A robot's battery box has a flat removable aluminium lid, 3 mm thick, on a flat welded rim. The joint between them needs a seal.

- Datum: the box's centre. The rim measures 570 × 456 mm outside, and its opening is 528 × 416 mm.
- Sixteen M4 screws hold the lid: at x = 0, ±120 and ±240 with y = ±220, and at y = 0 and ±130 with x = ±278.5.
- The robot fords 300 mm of water and works in rain and mud all year.
- The welded rim is not perfectly flat.
- The lid comes off for service, and the seal should survive that.
- 100 a year.

For 100 a year I don't want a mould or a cutting die, so the seal is a flat frame, laser cut from sheet. EPDM stands weather and water well.

It is 2 mm thick and is squeezed to 1.6 mm, so that the 20% takes up an uneven rim. In solid EPDM this fails. At 60 Shore A, or about 4 MPa, the rubber pushes back with at least 0.8 MPa, which is 16 N on each millimetre of a 20 mm wide frame. Between screws 120 mm apart that push, if it lasted, would bow the lid, counted as a strip 60 mm wide, by 16 × 120⁴ / (384 × 70,000 × 135) = 0.9 mm. It fades as the lid rises, and is gone after 0.4 mm, so the bow settles near 0.9 / (1 + 0.9 / 0.4) = 0.3 mm. Midway between the screws that leaves about 0.1 mm of squeeze, too little for an uneven rim.

So the sheet is soft closed-cell EPDM sponge that takes at most 0.05 MPa at this squeeze. The lid then bows by less than 0.1 mm, even between the screws that are 130 mm apart. Sponge doesn't stop the screws at 1.6 mm, so each one also gets two stacked M4 washers, 9 mm across and 0.8 mm thick, between rim and lid. The holes are 9.5 mm to clear them, where 4.5 mm would clear only the screw. The washers are glued to the rim, so that none drops into the open battery and shorts it. Outside the six holes at x = ±278.5 less than 2 mm of sponge is left. It may tear there when the lid is lifted, but the seal lies on the inner side of the holes.

The frame covers the whole rim, 570 × 456 mm outside and 528 × 416 inside, so it can be laid on by its edges. The screw holes lie toward the outside. At least 7.2 mm of unbroken sponge remains between every hole and the opening, so water that creeps down a screw is still outside the seal. The opening's corners have 8 mm radii, which keeps the sponge from tearing there when the lid is lifted.

The model, in build123d:

```python
"""Battery gasket."""

from build123d import *

def grid(x, y):
    return [(x, y), (-x, y), (-x, -y), (x, -y)]


SPACER_HOLE = 9.5  # clears the two stacked M4 washers at each screw, which hold the lid 1.6 off the rim
CUT = Mode.SUBTRACT
BATTERY_RIM = (285, 228)
BATTERY_WINDOW = (264, 208)
GASKET_T = 2  # soft closed-cell EPDM sponge, before it is squeezed
BATTERY_SCREWS = [(120 * k, y) for k in range(-2, 3) for y in (220, -220)] + [(x, 130 * k) for k in (-1, 0, 1) for x in (278.5, -278.5)]  # outside the walls


def rod(d, z0, z1, at=((0, 0),), mode=Mode.ADD, on=Plane.XY):
    """Rounds that stand on a plane, from z0 to z1."""
    with Locations(*[on.location * Pos(x, y, (z0 + z1) / 2) for x, y in at]):
        Cylinder(d / 2, abs(z1 - z0), mode=mode)


def prism(points, z0, z1, mode=Mode.ADD, r=0, on=Plane.XY):
    """A polygon with rounded corners, extruded from z0 to z1."""
    with BuildSketch(on.offset(z0)) as shape:
        Polygon(*points, align=None)
        if r:
            fillet(shape.vertices(), r)
    extrude(shape.sketch, amount=z1 - z0, dir=on.z_dir, mode=mode)


thick = GASKET_T
hole = SPACER_HOLE
window = True

with BuildPart() as top:
    prism(grid(*BATTERY_RIM), 0, thick, r=5)
    if window:
        prism(grid(*BATTERY_WINDOW), 0, thick, CUT, 8)
    rod(hole, 0, thick, BATTERY_SCREWS, CUT)

result = top.part
```
